Top sheet of a welded cabinet, 400 x 1,750 mm outside, with 2 mm walls. Datum: middle of the front edge; x right, y rearward.

Two tanks, 260 mm across, hang through it at (48, 665) and (48, 985). Each weighs up to 500 N full and rests on a 296 mm ring with M5 screws at ±60, ±141 mm from its centre. A solvent pot, 170 mm across, hangs at (92, 395) on four M5 screws on the diagonals, 96 mm from its centre. All screws go in from above.

A console, 378 wide and 245 deep, is welded on at the front edge; its wiring comes up from below. A drag chain 70 mm wide lies along x = -150 from y = 860 rearward, fixed by M5 screws at x = -167.5 and -132.5, y = 876. Its hoses and cables rise ahead of it through a 76 x 60 mm grommet. Operators touch the edges. 60 a year.

The tanks decide the thickness. Each ring ends 2 mm from the right wall but 98 mm from the left one, so about half the weight, 250 N, hangs on the sheet there. Taken as a cantilever 200 mm wide in 3 mm steel, that is 250 x 98 / 300 = 82 MPa, which DC01 bears. The tank's own ring and shell stiffen it further.

So it is a flat 3 mm sheet, laser-cut, welded to the walls and coated with them. The tank holes are 262 mm and the pot's is 172, 1 mm of room all round. Between the tank holes a 58 mm web remains. The ring and pot screws get M5 threads in the sheet, since they are driven from above.

Under the console I cut 330 x 170 mm, which leaves at least 24 mm of rim for its weld. The grommet's hole sits at (-150, 770), straight ahead of the chain. The upper edges must be broken after cutting, for the operators' hands.

The part in build123d (millimetres):

```python
"""Deck."""

import math
from functools import cache
from build123d import *

WIDTH, DEPTH = 1600, 1750
RIM = 745
CHAIN_H = 30
CHAIN_WALL = 3
CHAIN_SCREW_IN = 16
Y_CHAIN, Y_CHAIN_AT = (70, 139, 720, 80), (850, 1580, 899)
CABINET_W = 400
WALL_R = 2
DECK_T = 3
CABINET_X = WIDTH / 2 + CABINET_W / 2
CABINET_HALF = CABINET_W / 2
DECK_PORT, DECK_PORT_SIZE = (Y_CHAIN_AT[0] - CABINET_X, 770), (76, 60)
TANKS = ((48, 665), (48, 985))
TANK_D = 260
RING_SCREWS = (120, 282)
SOLVENT_AT = (92, 395)
SOLVENT_D = 170
SOLVENT_BOLT_R = 96
UP = (0, 0, 1)
DOWN = (0, 0, -1)
SIDES, CUT = (-1, 1), Mode.SUBTRACT
ON_BASE = (Align.CENTER, Align.CENTER, Align.MIN)
CLEAR = {3: 3.4, 4: 4.5, 5: 5.5, 6: 6.6, 8: 9, 10: 11}


def at(spot, z_dir=UP, x_dir=None):
    return Location(Plane(origin=spot, x_dir=x_dir, z_dir=z_dir))


def grid(dx, dy, z=0, centre=(0, 0)):
    return [(centre[0] + i * dx / 2, centre[1] + j * dy / 2, z) for i in SIDES for j in SIDES]


def ring(radius, z=0, centre=(0, 0)):
    """Four spots on the diagonals."""
    return grid(radius * math.sqrt(2), radius * math.sqrt(2), z, centre)


def both(half):
    return -half, half


def pins(d, spots, way, length, mode=Mode.ADD):
    with Locations(*[at(spot, way) for spot in spots]):
        Cylinder(d / 2, length, align=ON_BASE, mode=mode)


def holes(d, spots, way, depth):
    pins(d, spots, way, depth, CUT)


def prism(sketch, plane, span, mode=Mode.ADD):
    """A sketch on a plane, extruded from span[0] to span[1] along its normal."""
    extrude(plane.offset(min(span)) * sketch, abs(span[1] - span[0]), dir=plane.z_dir, mode=mode)


def outline(*corners):
    """A polygon; a corner with a third number is rounded to that radius."""
    with BuildSketch() as sketch:
        area = sum(a[0] * b[1] - b[0] * a[1] for a, b in zip(corners, corners[1:] + corners[:1]))
        Polygon(*[c[:2] for c in (corners if area > 0 else corners[::-1])], align=None)
        for radius in {c[2] for c in corners if len(c) > 2}:
            fillet([sketch.vertices().sort_by_distance((*c[:2], 0))[0] for c in corners if c[2:] == (radius,)], radius)
    return sketch.sketch


def plate(width, height, radius, centre=(0, 0)):
    (x0, x1), (y0, y1) = [(c - s / 2, c + s / 2) for c, s in zip(centre, (width, height))]
    return outline((x0, y0, radius), (x1, y0, radius), (x1, y1, radius), (x0, y1, radius))


def spanning(xs, ys, radius):
    return plate(xs[1] - xs[0], ys[1] - ys[0], radius, (sum(xs) / 2, sum(ys) / 2))


def chain_screws(size, upper, lift=CHAIN_WALL):
    width, radius, low, top = size
    return [((top if upper else low) - CHAIN_SCREW_IN, y, (radius if upper else -radius) - CHAIN_H / 2 + lift) for y in both(width / 4)]


def chain_holes(place, size, upper, origin):
    return [tuple((place * Pos(spot)).position - Vector(origin)) for spot in chain_screws(size, upper, 0)]


Y_CHAIN_PLACE = Pos(Y_CHAIN_AT) * Rot(0, 0, -90)


@cache
def make_deck():
    with BuildPart() as deck:
        prism(spanning(both(CABINET_HALF), (0, DEPTH), WALL_R), Plane.XY, (-DECK_T, 0))
        prism(plate(330, 170, 10, (0, 125)), Plane.XY, (-DECK_T, 0), CUT)  # opens into the console
        prism(plate(*DECK_PORT_SIZE, 6, DECK_PORT), Plane.XY, (-DECK_T, 0), CUT)
        holes(TANK_D + 2, TANKS, DOWN, DECK_T)
        holes(SOLVENT_D + 2, [SOLVENT_AT], DOWN, DECK_T)
        holes(5, [spot for tank in TANKS for spot in grid(*RING_SCREWS, 0, tank)], DOWN, DECK_T)
        holes(5, ring(SOLVENT_BOLT_R, 0, SOLVENT_AT), DOWN, DECK_T)
        holes(CLEAR[5], chain_holes(Y_CHAIN_PLACE, Y_CHAIN, False, (CABINET_X, 0, RIM)), DOWN, DECK_T)
    return deck.part


result = make_deck()
```
